- Shades the rotating laser scanner in a robot vacuum's nose from stray light inside the body, and keeps leads off its head.
- Datum: scanner's axis; z up from its mounting plane; the scanner looks toward -y.
- Scanner: base radius 24 up to z = 9.5, turning head radius 19 up to z = 29. Three ears, 2 thick, at (31, 0), (-31, 0) and (-15, 26), are screwed down with 2.2 mm screws.
- View to stay open 40° to each side of -y.
- The bumper's tunnel comes back to y = -25.3 when pushed in.
- Screw heads hang from above to z = 34.1.
- No load but its own weight and the push of a lead.
- 200,000 a year.

Nothing loads this piece, so it is a thin shell in black ABS, which absorbs stray laser light. At this volume a moulding with one plain core is the cheapest way to a closed roof and a round back.

The wall is 1.7 mm thick and follows the scanner's base with 0.7 mm of gap, which leaves over 5 mm round the turning head. The roof's underside clears the head by 2.4 mm, and its top at z = 33 stays 1.1 mm below the screw heads.

The front is left out completely. The side walls end at y = -20, which opens the view to about 50° on each side and keeps 5 mm from the bumper at full stroke.

Three tabs 1.6 mm thick lie on the scanner's ears, with 2.5 mm holes. The scanner's own screws hold both, so the hood adds no screw and no boss.

The model, in FreeCAD:

```python
"""Lidar hood. Shades the scanner; open toward -y. The origin is on the scanner's axis, 33 below its mounting plane, which lies at LIDAR_Z."""

import math
import FreeCAD as App
import Part
from FreeCAD import Vector

DRAFT = 0.6  # on every wall along a mould's pull
SMALL = 2.2  # thread-forming screws
CLEAR = {SMALL: 2.5}
LIDAR_Z = 33
LIDAR_R = (24, 19)
LIDAR_EARS = [(31, 0), (-31, 0), (-15, 26)]


def polar(r, angle, about=(0, 0), z=0):
    return Vector(about[0] + r * math.cos(math.radians(angle)), about[1] + r * math.sin(math.radians(angle)), z)


def lobe(a, ra, b, rb, z):
    """A face round two circles and their tangents."""
    way = math.degrees(math.atan2(b[1] - a[1], b[0] - a[0]))
    side = math.degrees(math.acos((ra - rb) / math.dist(a, b)))
    p, q = polar(ra, way + side, a, z), polar(ra, way - side, a, z)
    r, s = polar(rb, way - side, b, z), polar(rb, way + side, b, z)
    return Part.Face(Part.Wire([
        Part.Arc(p, polar(ra, way + 180, a, z), q).toShape(),
        Part.LineSegment(q, r).toShape(),
        Part.Arc(r, polar(rb, way, b, z), s).toShape(),
        Part.LineSegment(s, p).toShape(),
    ]))


def rod(d, z0, z1, at=(0, 0)):
    return Part.makeCylinder(d / 2, abs(z1 - z0), Vector(*at, min(z0, z1)))


HOOD_SEAT, HOOD_TOP = LIDAR_Z + 2, 66


def lidar_hood_outline(inset, z, narrowing=0):
    """The hood's outline at height z, with every side moved in by the narrowing."""
    r = LIDAR_R[0] + 2.4 - inset - narrowing
    front = -24 + narrowing
    c = 0.01  # the corners' centres lie this far off the axis
    a, b = Vector(-r, front, z), Vector(r, front, z)
    right, top_right = Vector(r, c, z), Vector(c, r, z)
    top_left, left = Vector(-c, r, z), Vector(-r, c, z)
    return Part.Wire([
        Part.LineSegment(a, b).toShape(),
        Part.LineSegment(b, right).toShape(),
        Part.Arc(right, polar(r - c, 45, (c, c), z), top_right).toShape(),
        Part.LineSegment(top_right, top_left).toShape(),
        Part.Arc(top_left, polar(r - c, 135, (-c, c), z), left).toShape(),
        Part.LineSegment(left, a).toShape(),
    ])


def hood_prism(inset, z0, z1):
    """The hood's outline raised from z0 to z1; it narrows by the draft on its way."""
    narrowing = (z1 - z0) * math.tan(math.radians(DRAFT))
    return Part.makeLoft([lidar_hood_outline(inset, z0), lidar_hood_outline(inset, z1, narrowing)], True, True)


shade = hood_prism(0, HOOD_SEAT, HOOD_TOP)
ears = [lobe(p, 3.4, (0, 0), 6, HOOD_SEAT).extrude(Vector(0, 0, 1.6)) for p in LIDAR_EARS]
shade = shade.multiFuse(ears).removeSplitter()

# the open front, whose wall leans by the draft
z0, z1 = HOOD_TOP + 1, HOOD_SEAT - 1
lean = (z0 - z1) * math.tan(math.radians(DRAFT))
front = Part.Face(Part.makePolygon([
    Vector(-30, -30, z0),
    Vector(-30, -20, z0),
    Vector(-30, -20 + lean, z1),
    Vector(-30, -30, z1),
    Vector(-30, -30, z0),
])).extrude(Vector(60, 0, 0))

shade = shade.cut(hood_prism(1.7, HOOD_SEAT, HOOD_TOP - 1.6))
shade = shade.cut(front)
for p in LIDAR_EARS:
    shade = shade.cut(rod(CLEAR[SMALL], 0, HOOD_TOP, p))

result = shade.removeSplitter()
Part.show(result)
```
